Half of the wall round a spray robot's floor-standing base, which holds slight overpressure in solvent vapour. Datum: the base's centre at its underside. 30 a year.

- Outside line, in x, y: (−535, 195), (−535, −195), (−330, −400), (330, −400), (535, −195). The other half meets both ends.
- A 6 mm floor lies inside at z 0; a 12 mm deck lies on top at z 313.
- Long face: a 464 × 286 panel centred at x −5, z 163. Its 14 M5 screws, from that centre: x ±65 and ±193 at z ±131; x ±220 at z 0 and ±100. Hands need 380 × 200. Earth screws M6: x ±283, z +98.
- Left slanted face, from (−535, −195): M12 ports at 31, z 116, 168, 220; 30 mm regulators at 89, z 120, 220; 40 mm gauges at 178, z 110, 210; M4 screws at 220, z 145, 245.
- Each slanted face carries a 130 mm wide foot bracket at z 38 to 50: 3.2 kN, 37 mm out.

The foot brackets set the thickness. 3.2 kN × 37 mm is 118 Nm. The bracket sits 32 mm above the floor and 263 mm below the deck, so the wall above and below it doesn't share this evenly, and is reckoned as if one side took it all. 118 Nm on a strip 130 wide and 6 thick gives 152 MPa, within S235's yield of 235 MPa; at 3 mm it would be 607 MPa, far beyond it.

So the wall is 6 mm S235, laser-cut flat with every opening and then folded three times by 45°, with 8 mm inside radius. One sheet leaves only the two end joints to weld airtight, besides the seams at floor and deck, and needs no tooling. The ends are cut back so that they leave a vee for those welds.

The window is 410 × 232 with 10 mm corners. That leaves a 27 mm land under the panel's edge for a gasket, with the screws 15 mm from the opening. The M5 threads are cut straight into the 6 mm plate, more than seven turns each, so no nuts are needed inside. Two M4 holes sit beside the gauges.

The part in build123d (millimetres):

```python
"""Base rear wall."""

import math
from functools import cache
from build123d import *

X, Y, Z = Vector(1, 0, 0), Vector(0, 1, 0), Vector(0, 0, 1)
CUT = Mode.SUBTRACT


def grid(xs, ys):
    return [(x, y) for x in xs for y in ys]


def both(size):
    return -size, size


def rectangle(x0, y0, x1, y1, radius=0):
    return [(*p, radius) if radius else p for p in ((x0, y0), (x1, y0), (x1, y1), (x0, y1))]


def centred(width, height, radius=0, at=(0, 0)):
    return rectangle(at[0] - width / 2, at[1] - height / 2, at[0] + width / 2, at[1] + height / 2, radius)


BASE_L = 1070
BASE_W = 800
BASE_CORNER = 205
BASE_H = 325
BASE_T = 6
BASE_BEND = 8
DECK_T = 12
WINDOW = (410, 232)
WINDOW_AT = (-5, 163)
PANEL_SCREWS = grid((-193, -65, 65, 193), both(131)) + grid(both(220), (-100, 0, 100))
EARTH_SCREWS = grid(both(283), [98])
GAUGE_SCREWS = grid([220], (245, 145))
REGULATORS, GAUGES, AIR_PORTS = grid([89], (220, 120)), grid([178], (210, 110)), grid([31], (220, 168, 116))
CORNER_FACE = Plane((-BASE_L / 2, BASE_CORNER - BASE_W / 2, 0), x_dir=X - Y, z_dir=-X - Y)
PANEL_FACE = Plane((WINDOW_AT[0], -BASE_W / 2, WINDOW_AT[1]), x_dir=X, z_dir=-Y)


def outline(points, plane=Plane.XY):
    """A polygon; a third number rounds that corner."""
    with BuildSketch(plane) as sketch:
        Polygon(*[p[:2] for p in points], align=None)
        for x, y, radius in (p for p in points if len(p) > 2):
            fillet(sketch.vertices().sort_by_distance((x, y, 0))[0], radius)
    return sketch.sketch


def slab(points, low, high, plane=Plane.XY, mode=Mode.ADD):
    extrude(outline(points, plane.offset(low)), high - low, dir=plane.z_dir, mode=mode)


def folded(path, thickness, radius):
    """The section of a folded sheet: one face follows the path, the metal lies to its left."""
    corners = [Vector(p[0], p[1]) for p in path]
    ways = [(b - a).normalized() for a, b in zip(corners, corners[1:])]
    near, far = [], []
    for k, corner in enumerate(corners):
        before, after = ways[max(k - 1, 0)], ways[min(k, len(ways) - 1)]
        across = corner + Z.cross(before + after) * (thickness / (1 + before.dot(after)))
        inside = path[k][2] if len(path[k]) > 2 else radius
        radii = (inside + thickness, inside) if before.cross(after).Z > 0 else (inside, inside + thickness)
        bend = 0 < k < len(ways)
        near.append((corner.X, corner.Y, radii[0]) if bend else (corner.X, corner.Y))
        far.append((across.X, across.Y, radii[1]) if bend else (across.X, across.Y))
    return near + far[::-1]


def toward(a, b, distance):
    share = distance / math.dist(a[:2], b[:2])
    return a[0] + (b[0] - a[0]) * share, a[1] + (b[1] - a[1]) * share


def turned(profile, lead_in=0.5, plane=Plane.XY, mode=Mode.ADD):
    """Revolves a half section (radius, z), drawn counter-clockwise; square outside corners get their lead-in."""
    points = []
    for a, b, c in zip(profile[-1:] + profile, profile, profile[1:] + profile[:1]):
        turn = (b[0] - a[0]) * (c[1] - b[1]) - (b[1] - a[1]) * (c[0] - b[0])
        legs = math.dist(a, b), math.dist(b, c)
        square = turn > 0.99 * legs[0] * legs[1]
        points += [toward(b, a, lead_in), toward(b, c, lead_in)] if lead_in and square and b[0] and min(legs) > 1.9 * lead_in else [b]
    revolve(outline(points, Plane(plane.origin, plane.x_dir, -plane.y_dir)), Axis(plane.origin, plane.z_dir), mode=mode)


def steps(start, outside, inside=()):
    """A half section from (diameter, z at which it ends) along the outside and along the bore."""
    def run(lengths):
        ends = [start] + [z for _, z in lengths]
        return [(d / 2, z) for k, (d, _) in enumerate(lengths) for z in ends[k:k + 2]]
    return run(outside) + run(inside or [(0, outside[-1][1])])[::-1]


def sink(points, plane, profile):
    with BuildPart(mode=Mode.PRIVATE) as tool:
        turned(profile, 0)
    add([plane.location * Pos(*p) * tool.part for p in points], mode=CUT)


def holes(points, d, depth, plane):
    sink(points, plane, steps(-depth, [(d, 0)]))


def octagon(inset, radius):
    x, y = BASE_L / 2 - inset, BASE_W / 2 - inset
    corner = BASE_CORNER - inset * (2 - math.sqrt(2))
    half = [(-x, y - corner), (-x, corner - y), (corner - x, -y), (x - corner, -y)]
    return [(side * u, side * v, radius) for side in (1, -1) for u, v in half]


def base_wall():
    """Half of the octagon, with a window; its ends leave a vee for the corner welds."""
    path, vee = [p[:2] for p in octagon(0, 0)[:5]], BASE_T * math.tan(math.pi / 8) + 0.05
    path = [toward(path[0], path[1], vee), *path[1:4], toward(path[4], path[3], vee)]
    slab(folded(path, BASE_T, BASE_BEND), 0, BASE_H - DECK_T)
    slab(centred(*WINDOW, 10), -BASE_T, 0, PANEL_FACE, CUT)
    holes(PANEL_SCREWS, 5, BASE_T, PANEL_FACE)


@cache
def make_base_rear_wall():
    with BuildPart() as wall:
        base_wall()
        holes(EARTH_SCREWS, 6, BASE_T, PANEL_FACE)
        holes(REGULATORS, 30.5, BASE_T, CORNER_FACE)
        holes(GAUGES, 40.5, BASE_T, CORNER_FACE)
        holes(GAUGE_SCREWS, 4, BASE_T, CORNER_FACE)
        holes(AIR_PORTS, 12, BASE_T, CORNER_FACE)
    return wall.part


result = make_base_rear_wall()
```
